Each of the three sliding glass doors on a balance has a handle outside and a knob inside, clamped together through the pane. This part goes between knob and glass. The pane is 3 mm thick with a 6 mm hole. An M3 screw, fixed in the 11 mm knob, passes through your part and the hole into the handle, which is 55 mm long and lies flat on the other face. The user tightens the knob by hand. The screw must not touch the glass. On the top door this part is also the end stop: its long side meets the concave front of a column, which lies 2.2 mm further forward at 27 mm from the middle. Keep it within 5 mm of the pane and 12 mm wide. Quantity: 9,000 a year.

Hand clamping on glass calls for a softer material and a wide seat, so this is an ABS moulding, 55 x 10 x 3 mm, as long as the handle opposite. It spreads the knob's pressure over only about 17 mm of that length: the knob's 11 mm and the plate's own thickness on either side. The ends beyond serve as the stop on the top door.

A collar 5.6 mm across enters the 6 mm hole and keeps the screw off the glass. It is 2.6 mm high in a 3 mm pane, so it can't touch the handle before the plate is tight on the glass. The screw hole is 3.4 mm. On the top door the two ends of the long side reach the curved column first, which stops the door at two points and keeps it square. The sides have 2 degrees of draft and the corners a 2.5 mm radius.

CAD program (FreeCAD, mm):

```python
"""Inner plate."""

import math

import FreeCAD as App
import Part
from FreeCAD import Vector

M3_CLEAR = 3.4
GLASS = 3
HANDLE_L = 55
PLATE_W = 10
PLATE_T = 3
GLASS_HOLE = 6

# A block whose sides lean in towards the bottom, with round corners
corner_r = 2.5
lean = PLATE_T * math.tan(math.radians(2))
x = HANDLE_L / 2
y = PLATE_W / 2
cx = x - corner_r
cy = y - corner_r

lengthwise = Part.Face(Part.makePolygon([
    Vector(-cx, -y, 0),
    Vector(-cx, y, 0),
    Vector(-cx, y - lean, -PLATE_T),
    Vector(-cx, -y + lean, -PLATE_T),
    Vector(-cx, -y, 0),
])).extrude(Vector(2 * cx, 0, 0))

crosswise = Part.Face(Part.makePolygon([
    Vector(-x, -cy, 0),
    Vector(x, -cy, 0),
    Vector(x - lean, -cy, -PLATE_T),
    Vector(-x + lean, -cy, -PLATE_T),
    Vector(-x, -cy, 0),
])).extrude(Vector(0, 2 * cy, 0))

quarter = Part.makeCone(
    corner_r - lean, corner_r, PLATE_T, Vector(0, 0, -PLATE_T), Vector(0, 0, 1), 90
)
corners = [
    quarter.rotated(Vector(0, 0, 0), Vector(0, 0, 1), angle).translated(Vector(px, py, 0))
    for angle, px, py in [(0, cx, cy), (90, -cx, cy), (180, -cx, -cy), (270, cx, -cy)]
]
plate = lengthwise.multiFuse([crosswise] + corners).removeSplitter()

# keeps the screw off the glass
spacer = Part.makeCylinder(GLASS_HOLE / 2 - 0.2, GLASS - 0.4)

hole = Part.makeCylinder(M3_CLEAR / 2, PLATE_T + GLASS + 2, Vector(0, 0, -PLATE_T - 1))

result = plate.fuse(spacer).cut(hole).removeSplitter()
Part.show(result)
```
